In a robot arm's largest joint, this part connects the reducer's output to the next link. Heights count from the reducer's output face, outward toward the link.
- Reducer: 30 mm bore, 16 mm deep; eight M4 threads, 9.5 deep, on a 46 mm circle. Its fixed ring, from 62.6 to 90 mm diameter, lies 1 mm behind the output face.
- Link: 85 mm socket, mouth at 0.5 and floor at 12.5, open inside 66 mm diameter. Eight radial M4 screws at 6.5, each sealed under its head, reach in to 35.1 mm radius. A 3 mm pin at 9.3 reaches in to 39.3 mm radius. Both screw rings start 22.5° from the pin.
- A 20 mm rotor shaft ends 13 mm inside the reducer and needs a 20 x 26 x 4 grease seal.
- A cable tube, 16 mm outside and 13 inside, is fixed here and runs back through the shaft.
- Three wires, up to 2.7 mm thick, leave the tube. Their twist must end here.
- Grease stays in and milk out. Peak torque 107 N m. 800 a year.

The part is a disc with a hub, turned from 6061-T6 so that spigot, hub and seal seat share one axis, then counterbored and tapped.

The disc is 12.5 mm thick and fills the socket to its floor. Eight M4 x 16 screws go into the reducer. At 107 N m each must pass 107 / 0.023 / 8 = 580 N by friction, which at 0.15 asks 3.9 kN of clamping. Their heads are sunk, with 8 mm of grip and 8 mm of thread in the reducer. The radial threads end outside these counterbores. A 3.03 mm slot finds the pin.

The hub fits the reducer's bore with 0.03 mm of play. It holds the grease seal at its end and 20.5 mm of glued seat for the cable tube behind it. One O-ring on the hub keeps the grease in, and one on the spigot keeps milk out.

Past the disc a 6 mm boss is cut away on one side. What is left is a grooved saddle, to which a cable tie binds the wires.

CAD program (CadQuery, mm):

```python
"""Large output flange. The reducer's output face lies at z = -59.5, and the link lies toward -z."""

import math
import cadquery as cq

FIT, SEAM_FIT, BOND = 0.015, 0.045, 0.025  # on the radius: pilots, seam spigots, glue lines
LEAD = 0.5  # lead-in of bores and spigots
SEAM_GAP = 1
BAND_GROOVE = 1.2
HEAD_SINK = 0.2  # countersunk heads under the band
SEAM_CORD = 1
HUB_CORD = 1.5
GLAND_DEPTH = 0.8
GLAND_WIDTH = 1.4
SEAM_RING_Z, HUB_RING_Z = 1.8, 3  # inside the socket's mouth, and inside the reducer's face
SEAM_PIN_D = 3
SEAM_SLOT_H = 5
SEAM_SLOT_L = 7
PITCH = {2: 0.4, 3: 0.5, 4: 0.7, 6: 1, 8: 1.25}
CLEAR = {2: 2.4, 3: 3.4, 4: 4.5, 6: 6.6, 8: 9}
MOUTH_R, SADDLE_R, SADDLE_LIP_R, SADDLE_H, SADDLE_X, SADDLE_GROOVE = 4, 6, 6.8, 6, -2, (1.5, 4.5)  # where the harness leaves the output flange

# The large joint module. Its z runs from the output to the cap, its x out of the side port, and they cross at its origin.
r = 48.5  # barrel
front = -59  # output end of the housing
seat_r = 42.5  # the port's socket
seat_depth = 12
seam_screw = (4, 12)  # thread, length
screws = 8  # in each ring of screws
gear_flange = 15
output_bolt_r = 23
output_screw = (4, 16)
tail_seal = (20, 26, 4)  # bore, outside, width
tube_r = 8
tube_bore_r = 6.5

groove_r = r - BAND_GROOVE
gear_seat = front + gear_flange + 0.5
output_z = front - SEAM_GAP / 2
flange_z = front - SEAM_GAP - seat_depth
hub_r = tail_seal[1] / 2 + 2
tail_r = tail_seal[0] / 2
tail_seal_z = gear_seat - tail_seal[2]


def corners(outline):
    """The outline with each corner (r, z, chamfer) replaced by the two ends of its chamfer."""
    out = []
    for i, p in enumerate(outline):
        if len(p) == 2:
            out.append(p)
            continue
        for q in (outline[i - 1], outline[(i + 1) % len(outline)]):
            share = p[2] / math.dist(p[:2], q[:2])
            out.append((p[0] + (q[0] - p[0]) * share, p[1] + (q[1] - p[1]) * share))
    return out


def turned(outline):
    """The solid that an outline sweeps round the z axis."""
    return cq.Workplane("XZ").polyline(corners(outline)).close().revolve(360, (0, 0, 0), (0, 1, 0))


def ring(inner, outer, low, high):
    return turned([(inner, low), (outer, low), (outer, high), (inner, high)])


def drill_depth(d, depth):
    return depth + 2.5 * PITCH[d]


def gland(r, z, cord):
    """Root radius and both flanks of the groove for an O-ring that seals in a bore of radius r."""
    return r - GLAND_DEPTH * cord, z - GLAND_WIDTH * cord / 2, z + GLAND_WIDTH * cord / 2


screw_angles = [(k + 0.5) * 360 / screws for k in range(screws)]

# spigot, hub, inside the hub the seats of tail seal and cable tube, and the boss that becomes the harness's saddle
seal_r, floor, end = tail_seal[1] / 2, tail_seal_z - 1, flange_z - SADDLE_H
part = turned([
    (seat_r - SEAM_FIT, flange_z, LEAD), (seat_r - SEAM_FIT, output_z, 0.3), (hub_r - FIT, output_z), (hub_r - FIT, gear_seat, LEAD),
    (seal_r, gear_seat, 0.3), (seal_r, tail_seal_z), (tail_r + 1, tail_seal_z), (tail_r + 1, floor),
    (tube_r + BOND, floor, LEAD), (tube_r + BOND, flange_z + 3), (tube_bore_r, flange_z + 3),
    (MOUTH_R, flange_z + 3 - 0.6 * (tube_bore_r - MOUTH_R)),
    (MOUTH_R, end, LEAD), (SADDLE_LIP_R, end), (SADDLE_LIP_R, flange_z),
])

# radius, height and cord of the O-rings on the spigot and on the hub
output_rings = (seat_r, front - SEAM_GAP - SEAM_RING_Z, SEAM_CORD), (hub_r, output_z + HUB_RING_Z, HUB_CORD)
for seal in output_rings:
    root, low, high = gland(*seal)
    part = part.cut(ring(root, root + 2, low, high))
part = part.cut(ring(SADDLE_R, SADDLE_R + 2, flange_z - SADDLE_GROOVE[1], flange_z - SADDLE_GROOVE[0]))

# a tie binds the harness to what is left, so that its twist ends here
part = part.cut(
    cq.Workplane("XY", origin=(SADDLE_X, 0, flange_z - SADDLE_H))
    .box(2 * SADDLE_LIP_R, 3 * SADDLE_LIP_R, SADDLE_H, centered=(False, True, False))
)

# the slot in the spigot that finds the socket's pin
slot_w = SEAM_PIN_D + 2 * FIT
part = part.cut(
    cq.Workplane("XY", origin=(seat_r, 0, flange_z))
    .slot2D(2 * SEAM_SLOT_L + slot_w, slot_w)
    .extrude(SEAM_SLOT_H)
)

# output bolts, their heads sunk into the link's side
d = output_screw[0]
link_side = cq.Workplane(cq.Plane(origin=(0, 0, flange_z), xDir=(1, 0, 0), normal=(0, 0, -1)))
part = (
    part.copyWorkplane(link_side)
    .polarArray(output_bolt_r, screw_angles[0], 360, screws)
    .cboreHole(CLEAR[d], 2 * d, d + 0.5, output_z - flange_z)
)

# tapped holes for the seam screws
d = seam_screw[0]
seam_thread = seam_screw[1] - (groove_r - HEAD_SINK - seat_r) + 1
seat = cq.Plane(origin=(seat_r, 0, flange_z + seat_depth / 2), xDir=(0, 1, 0), normal=(1, 0, 0))
thread = cq.Workplane(seat).circle(d / 2).extrude(-seam_thread)
drill = cq.Workplane(seat).circle((d - PITCH[d]) / 2).extrude(-drill_depth(d, seam_thread))
tap = thread.union(drill)
for angle in screw_angles:
    part = part.cut(tap.rotate((0, 0, 0), (0, 0, 1), angle))

result = part
```
